- The free upright of a right-hand glazed cabinet door, 531 high and 25 thick. It carries the pull and the catch's strike.
- Datum: the door's closing edge, front face and mid-height.
- Hinge axis: 345.5 from the closing edge, 3 before the front. A mirrored door closes 3 away, and both may swing together.
- Two cross rails, 250.5 long between their shoulders, end 48 from the closing edge. Their tenons, 7.8 thick and 25 long with round edges, lie 12 to 47 from the door's ends, centred 12.5 behind the front. A moulded lip, 10 wide and mitred, runs on along their inner edges.
- Glass 4 thick: its edge is 49.25 from the closing edge and its front 13 deep. It is fitted from behind.
- Strike plate 34 x 20: centred 25 from the closing edge and 15.5 below mid-height, on the back, with two 3 mm screws 22 apart.
- Knob: 18 mm base, M4 thread.
- Load: 300 N hung on the closing edge.
- 600 a year.

The hung load goes through two glued corners, so the mortises take most of each corner's height: 35 high, 8 wide and 26 deep, with 12 of wood left at each end. Each corner takes about 150 N x 138 mm = 21 Nm, or some 2 to 3 MPa on the glued flats. A sample must prove that.

The stile is mahogany, 58 wide: 48 solid and a 10 lip that covers the glass edge. The lip has an ovolo of 8, and is mitred to meet the rails'. Behind it the rebate is equally wide, so the rails' shoulders are straight.

A square closing edge would swing 1.1 past its line, and two such doors would nearly touch. An 8 degree bevel over the rear 15 cuts that to about 0.2.

The knob's 4.5 hole is 18 above mid-height, clear of the strike, and also 25 from the edge, so the pull needed is about equal to the catch's hold.

The part in CadQuery (millimetres):

```python
"""Right closing stile. It lies along x from mid-height, with its upper end at -x; y runs back from the front face, and z from the closing edge to the glass."""

from math import radians, tan
import cadquery as cq

STOCK = 25  # thickness of rails and doors
OPENING_H = 535
JOINT = 8
MORTISE = 26
END_SHOULDER = 12
BOARD_T = 18
GAP = 2
DOOR_H = OPENING_H - 2 * GAP
FRAME, MOULD, OVOLO_R, OVOLO_STEP = 58, 10, 8, 1.5
LIP = 13  # wood in front of the glass
FLAT = FRAME - MOULD
DOOR_TENON = (END_SHOULDER + JOINT / 2, FLAT - 5)  # the centres of its round edges
BACK_BEVEL, BACK_ANGLE = 15, 8  # on the closing edges, so that both doors swing at once
KNOB_IN = 25
KNOB_RISE = 18
CATCH_H = 13
STRIKE_SCREWS = (-11, 11)
STRIKE_DROP = (BOARD_T + CATCH_H) / 2
PILOT_3 = 2.1
CLEAR_4 = 4.5
PILOT_DEPTH = 16


def door_member(length, sight):
    """The moulded, rebated section; its lip is mitred back to the length that shows beside the glass."""
    mitre = (
        cq.Workplane("XZ")
        .polyline([
            (-sight / 2 - MOULD, FLAT),
            (sight / 2 + MOULD, FLAT),
            (sight / 2, FRAME),
            (-sight / 2, FRAME),
        ])
        .close()
        .extrude(-STOCK)
    )
    lip = (
        cq.Workplane("YZ")
        .moveTo(OVOLO_STEP, FLAT)
        .lineTo(LIP, FLAT)
        .lineTo(LIP, FRAME)
        .lineTo(OVOLO_STEP + OVOLO_R, FRAME)
        .tangentArcPoint((OVOLO_STEP, FRAME - OVOLO_R), relative=False)
        .close()
        .extrude(length / 2, both=True)
        .intersect(mitre)
    )
    return cq.Workplane("XY").box(length, STOCK, FLAT, centered=(True, False, False)).union(lip)


def stile():
    low, high = DOOR_TENON
    mortises = (
        cq.Workplane("XY", origin=(0, STOCK / 2, FLAT))
        .rarray(DOOR_H - low - high, 1, 2, 1)
        .slot2D(high - low + JOINT, JOINT)
        .extrude(-MORTISE)
    )
    return door_member(DOOR_H, DOOR_H - 2 * FRAME).cut(mortises)


up = -1

bevel = (
    cq.Workplane("YZ")
    .polyline([(STOCK - BACK_BEVEL, 0), (STOCK, 0), (STOCK, BACK_BEVEL * tan(radians(BACK_ANGLE)))])
    .close()
    .extrude(DOOR_H / 2, both=True)
)
back = cq.Workplane("XZ", origin=(0, STOCK, 0))
knob_hole = back.center(up * KNOB_RISE, KNOB_IN).circle(CLEAR_4 / 2).extrude(STOCK)
strike_holes = (
    cq.Workplane("XZ", origin=(0, STOCK, 0))
    .pushPoints([(-up * STRIKE_DROP, KNOB_IN + s) for s in STRIKE_SCREWS])
    .circle(PILOT_3 / 2)
    .extrude(PILOT_DEPTH)
)

result = stile().cut(bevel).cut(knob_hole).cut(strike_holes)
```
